- Carries the bearings of an upright countershaft between two belt drives, and is shifted to tension one of them.
- Datum: shaft axis, z = 0 on the faces it stands on. These have M4 threads at x ±24, y ±41.
- It must move 2 mm each way along x.
- Two 6000 bearings, 10 x 26 x 8, the lower flush with z = 0, the upper ending at z = 26.
- Belt pulls: 316 N toward +x at z = -10; 78 N toward -x at z = 12.
- The upper pulley hangs down round the bearings like a bell: bore Ø38, flange Ø80, lower edge at z = 5.8. It turns at up to 1,050 rpm.
- 1,200 a year, indoors, under a cover.

The pulley's bell leaves two spaces: a flat one under its edge and a round one inside it. The holder fills both with a plate 60 x 91 x 4.5 mm and a neck Ø34 x 26 mm. That keeps 1.3 mm under the pulley and 2 mm round the neck.

Moments about the upper bearing put (316 × 32 − 78 × 10) / 18 = 518 N on the lower one, and 280 N on the upper. The bearings therefore stand as far apart as the height allows, one at each end, against a land of Ø22.5 between them. Their seats are 25.99 mm, a light press.

I mill it from 6061 bar, from both sides. A casting would need the same seats bored, and plate and neck in one piece save a joint. Four slots, 4.76 mm wide with 4 mm of travel, give the belt adjustment.

The part in build123d (millimetres):

```python
"""Countershaft holder."""

import math
from build123d import *

def both_sides(*spots):
    return [(x, side * y) for x, y in spots for side in (-1, 1)]


LEAD_IN = 0.5  # chamfer at the mouths of the bearing seats
LIGHT_PRESS = 0.01
COUNTER_BEARING, HOLDER_D, HOLDER_HEIGHT, HOLDER_PLATE, HOLDER_STOP = (10, 26, 8), 34, 26, (60, 91, 4.5), 22.5  # 6000
HOLDER_SLOTS, HOLDER_SLOT_WIDTH, SLOT_TRAVEL = both_sides((-24, 41), (24, 41)), 4.763, 4
UP = (Align.CENTER, Align.CENTER, Align.MIN)


def turned(profile):
    """A piece of revolution about z, from its corners (radius, z)."""
    with BuildPart() as piece:
        with BuildSketch(Plane.XZ):
            Polygon(*profile, align=None)
        revolve(axis=Axis.Z)
    return piece.part


def seat(d, mouth, floor):
    """The room of a bore, with a lead-in at its mouth."""
    way = math.copysign(1, floor - mouth)
    return turned([(0, mouth - 3 * way), (d / 2 + LEAD_IN, mouth - 3 * way), (d / 2 + LEAD_IN, mouth), (d / 2, mouth + way * LEAD_IN), (d / 2, floor), (0, floor)])


(length, width, thick), (_, outside, wide) = HOLDER_PLATE, COUNTER_BEARING
with BuildPart() as holder:
    with BuildSketch():
        RectangleRounded(length, width, 3)
        with Locations(HOLDER_SLOTS):
            SlotCenterToCenter(SLOT_TRAVEL, HOLDER_SLOT_WIDTH, mode=Mode.SUBTRACT)
    extrude(amount=thick)
    Cylinder(HOLDER_D / 2, HOLDER_HEIGHT, align=UP)
    Hole(HOLDER_STOP / 2)
    add([seat(outside - LIGHT_PRESS, 0, wide), seat(outside - LIGHT_PRESS, HOLDER_HEIGHT, HOLDER_HEIGHT - wide)], mode=Mode.SUBTRACT)

result = holder.part
```
